Between a robot's last reducer and its tool flange sits a coupling piece, because the two bolt patterns can't share their screws. Heights are in mm from the reducer's output face, on the tool's axis.

- Reducer output: centring bore Ø20, eight M8 threads on Ø42. The bore is open to the reducer's grease, which this piece must keep in.
- Tool flange: bears on this piece at 9, is centred by an Ø76 recess 3 deep, and is held by eight M5 screws on Ø66, put in from the front.
- Nothing may stand above 9.
- Torque: 51 N m continuous, 127 N m at the peak, both ways. The tool weighs 20 kg.
- Tool and reducer must run true to each other.
- Dry factory air; the rim is visible.
- One to a robot, 300 a year.

The piece passes 127 N m by friction alone, within 9 mm of height. C45, turned, drilled, tapped and blackened, gives firm seats for the M8 heads and good M5 threads in so thin a disc.

A 3 mm pilot, 0.02 mm under Ø20, centres it in the reducer; the Ø76 rim, equally close, centres the tool flange. The disc has no hole at its centre and is set on liquid gasket, drawn round each M8 hole, to keep the grease in.

The M8 are low-head screws, 5 mm high, in counterbores 5.2 mm deep. That keeps them below the front face and leaves 3.8 mm of steel under each head. At 13.5 kN each and a friction of 0.12 they hold 8 × 13.5 × 21 × 0.12 = 270 N m, twice the peak.

The M5 threads run through the full 9 mm. On Ø66 they pass the counterbores with 2.5 mm of steel between.

The model, in build123d:

```python
"""J6 output hub. z = 0 is the end of the pilot, 3 mm below the reducer's output face."""

from dataclasses import dataclass
from math import cos, radians, sin, tan
from build123d import *

PITCH = {3: 0.5, 4: 0.7, 5: 0.8, 6: 1, 8: 1.25, 10: 1.5, 12: 1.75, 14: 2, 25: 1.5}
CLEARANCE = {3: 3.4, 4: 4.5, 5: 5.5, 6: 6.6, 8: 9, 10: 11, 12: 13.5, 14: 15.5}  # ISO 273, medium
PLAY = 0.04
LEAD = 0.5  # lead-in chamfers


def face_at(way, level, u=0, v=0):
    """A plane that looks along way. u and v are the two other coordinates, in the order x, y, z."""
    if isinstance(way, Plane):
        return Plane(way.from_local_coords((u, v, level)), way.x_dir, way.z_dir)
    sign = 1 if way[0] == "+" else -1
    return {"X": Plane((level, u, v), (0, 1, 0), (sign, 0, 0)),
            "Y": Plane((u, level, v), (1, 0, 0), (0, sign, 0)),
            "Z": Plane((u, v, level), (1, 0, 0), (0, 0, sign))}[way[1]]


def polar(r, angle, centre=(0, 0)):
    return centre[0] + r * cos(radians(angle)), centre[1] + r * sin(radians(angle))


def circle_of(count, d, first=0, centre=(0, 0)):
    return [polar(d / 2, first + 360 * k / count, centre) for k in range(count)]


@dataclass
class Holes:
    """Holes that enter the face at level. With thread, they are tapped so deep; sink is a counterbore (d, height) above that face."""
    way: str | Plane
    level: float
    points: list
    d: float
    depth: float
    thread: float = 0
    sink: tuple = ()
    blind: bool = False
    reamed: bool = False

    @property
    def drill(self):
        return round(self.d - PITCH[self.d] + 0.001, 1) if self.thread else self.d

    def mouths(self, above=0):
        return [face_at(self.way, self.level, *p).offset(above).location for p in self.points]


def tapped(way, level, points, size, length, through=False, sink=()):
    return Holes(way, level, points, size, length if through else length + 3 * PITCH[size], length, sink, not through)


def bolted(way, level, points, size, grip, sink=()):
    return Holes(way, level, points, CLEARANCE[size], grip, sink=sink)


@dataclass
class Seat:
    """A round machined face at level, cleared to height above it. A fit is an H7 bore with a lead-in."""
    way: str | Plane
    level: float
    d: float
    height: float
    centre: tuple = (0, 0)
    fit: bool = False


@dataclass
class Land:
    """An oblong machined face at level, cleared to height above it."""
    way: str | Plane
    level: float
    size: tuple
    height: float
    centre: tuple = (0, 0)
    corner: float = 10


@dataclass
class Round:
    """A turned piece along z from 0: (diameter, z where it ends) for each step of its outside and of its bore."""
    outside: list
    inside: list = ()

    @property
    def length(self):
        return self.outside[-1][1]

    def contour(self, inner=False):
        """(r, z) along the outside or the bore, with each edge that stands out chamfered."""
        steps, out, points, z0 = (self.inside if inner else self.outside), (-1 if inner else 1), [], 0
        for k, (d, z1) in enumerate(steps):
            rise = [out * (d - steps[n][0]) / 2 if 0 <= n < len(steps) else d for n in (k - 1, k + 1)]
            a, b = (max(min(LEAD, h / 2, (z1 - z0) / 4), 0) for h in rise)
            points += [(d / 2 - out * a, z0), (d / 2, z0 + a), (d / 2, z1 - b), (d / 2 - out * b, z1)]
            z0 = z1
        return list(dict.fromkeys(points)) or [(0, 0), (0, self.length)]


WRIST = 135  # wrist centre to the flange's face
W25_FLANGE = 16
W25_FACE = 28
W25_BORE = 20
W25_OUTPUT_HOLES = circle_of(8, 42, 22.5)
BODY_FRONT = 72
J6_SEAT = BODY_FRONT + W25_FLANGE
FLANGE_SPIGOT = 3
FLANGE_L = 13
HUB_D = 76
J6_HUB = Round([(W25_BORE - PLAY / 2, FLANGE_SPIGOT), (HUB_D - PLAY / 2, WRIST - FLANGE_L - J6_SEAT - W25_FACE + 2 * FLANGE_SPIGOT)])
HUB_BOLTS = bolted("+Z", FLANGE_SPIGOT + 3.8, W25_OUTPUT_HOLES, 8, 3.8, (14, 5.2))
HUB_FLANGE = tapped("+Z", J6_HUB.length, circle_of(8, 66, 22.5), 5, J6_HUB.length - FLANGE_SPIGOT, True)


def outline(plane, points, radius=0):
    with BuildSketch(plane) as sketch:
        area = sum(a[0] * b[1] - b[0] * a[1] for a, b in zip(points, [*points[1:], points[0]]))
        Polygon(*(points if area > 0 else points[::-1]), align=None)
        if radius:
            fillet(sketch.vertices(), radius)
    return sketch.sketch


def oblong(plane, width, height, radius):
    with BuildSketch(plane) as sketch:
        RectangleRounded(width, height, radius) if radius else Rectangle(width, height)
    return sketch.sketch


def spin(points, plane=Plane.XY, mode=Mode.ADD, radius=0):
    """Revolves (r, z) points about the plane's normal."""
    return revolve(outline(Plane(plane.origin, plane.x_dir, -plane.y_dir), list(dict.fromkeys(points)), radius), Axis(plane.origin, plane.z_dir), mode=mode)


def turn(blank):
    spin(blank.contour() + blank.contour(True)[::-1])


def swarf(cut):
    """What a face, seat or pattern of holes takes away."""
    with BuildPart(mode=Mode.PRIVATE) as tool:
        if isinstance(cut, Land):
            extrude(oblong(Plane.XY, *cut.size, cut.corner), cut.height + 1)
        elif isinstance(cut, Seat):
            r, h = cut.d / 2, cut.height
            spin([(0, 0), (r, 0), *([(r, h - LEAD), (r + LEAD, h), (0, h)] if cut.fit else [(r, h + 1), (0, h + 1)])])
        else:
            r, core, full = cut.d / 2, cut.drill / 2, cut.thread or cut.depth
            mouth = [(0, cut.sink[1]), (cut.sink[0] / 2, cut.sink[1]), (cut.sink[0] / 2, 0)] if cut.sink else [(0, 0)]
            point = [(core, -full), (core, -cut.depth), (0, -cut.depth - core * tan(radians(20)))] if cut.blind else [(0, -full)]
            spin([*mouth, (r, 0), (r, -full), *point])
    return [tool.part.moved(place) for place in (cut.mouths() if isinstance(cut, Holes) else [face_at(cut.way, cut.level, *cut.centre).location])]


def machine(*cuts):
    """Takes the faces and seats, then the holes, out of the piece that is being built."""
    for kinds in ((Land, Seat), Holes):
        if tools := [tool for cut in cuts if isinstance(cut, kinds) for tool in swarf(cut)]:
            add(tools, mode=Mode.SUBTRACT)


def turned(blank, *cuts):
    with BuildPart() as piece:
        turn(blank)
        machine(*cuts)
    return piece.part


result = turned(J6_HUB, HUB_BOLTS, HUB_FLANGE)
```
